- Backs and frames three devices on a drone's nose, where the skin alone is thin.
- Skin: 1.3 mm nylon, flat over 235 mm of width, from 39 mm below the devices' line to 42 mm above it.
- On that line, from the nose's middle: camera at -70 mm, 60 g, M22 thread, 42 mm head; range sensor at -20 mm, M10, 24 mm head; lamp at +22 mm, M10, head 36 x 18 mm.
- Each has 12 mm of thread and a 3 mm nut behind the skin.
- A post behind the skin at +82 mm, 12 mm below the line, takes a 3.5 mm tapping screw.
- Rain, sun, vibration. 40 a year.

A 60 g camera clamped to 1.3 mm of nylon would shake. A 4 mm plate in front of the skin brings the clamped thickness to 5.3 mm, which with the 3 mm nut still fits the 12 mm thread.

The plate is 204 x 62 mm with 24 mm corners, inside the flat area. A rim 5 mm wide stands 2 mm proud and frames the heads; it leaves 5 mm above and below the camera's. Holes of 22.5 and 10.2 mm take the threads, so the devices' own nuts hold most of the plate. The end beyond the lamp has no device, so one screw through a 3.8 mm hole holds it down.

It is printed in PA12 powder and painted. Forty a year don't need a mould.

The part in build123d (millimetres):

```python
"""Nose bezel, drawn from the drone's origin: the nose points to -y, the skin's face is y = -370, the devices' line is z = 986, and x = 0 is the nose's middle."""

from build123d import *

NOSE_Y = 370
NOSE_Z = 986
BEZEL_T = 4
NOSE_FITTINGS = (-70, -20, 22)
BEZEL_SCREW_X = 82
HOLE_22 = 22.5
HOLE_10 = 10.2
CUT = Mode.SUBTRACT
FRONT = Plane.XZ
ORIGIN = ((0, 0),)


def circles(d, at=ORIGIN):
    with BuildSketch() as sketch:
        with Locations(*at):
            Circle(d / 2)
    return sketch.sketch


def rects(w, h, at=ORIGIN, r=0, turn=0):
    with BuildSketch() as sketch:
        with Locations(*at):
            if 2 * r >= min(w, h):
                SlotOverall(max(w, h), min(w, h), rotation=turn + 90 * (h > w))
            elif r:
                RectangleRounded(w, h, r, rotation=turn)
            else:
                Rectangle(w, h, rotation=turn)
    return sketch.sketch


def combined(*sketches, less=()):
    with BuildSketch() as sketch:
        for one in sketches:
            add(one)
        for one in less:
            add(one, mode=CUT)
    return sketch.sketch


def pad(sketch, plane, start, end, mode=Mode.ADD):
    """Extrudes a sketch between two offsets of a plane."""
    return extrude(plane.offset(start) * sketch, amount=end - start, dir=plane.z_dir, mode=mode)


def nose_holes(screw):
    return combined(circles(HOLE_22, [(NOSE_FITTINGS[0], NOSE_Z)]), circles(HOLE_10, [(x, NOSE_Z) for x in NOSE_FITTINGS[1:]]),
                    circles(screw, [(BEZEL_SCREW_X, NOSE_Z - 12)]))


with BuildPart() as part:
    pad(rects(204, 62, [(0, NOSE_Z)], 24), FRONT, NOSE_Y, NOSE_Y + BEZEL_T + 2)
    pad(rects(194, 52, [(0, NOSE_Z)], 19), FRONT, NOSE_Y + BEZEL_T, NOSE_Y + BEZEL_T + 2, CUT)
    pad(nose_holes(3.8), FRONT, NOSE_Y, NOSE_Y + BEZEL_T, CUT)

result = part.part
```
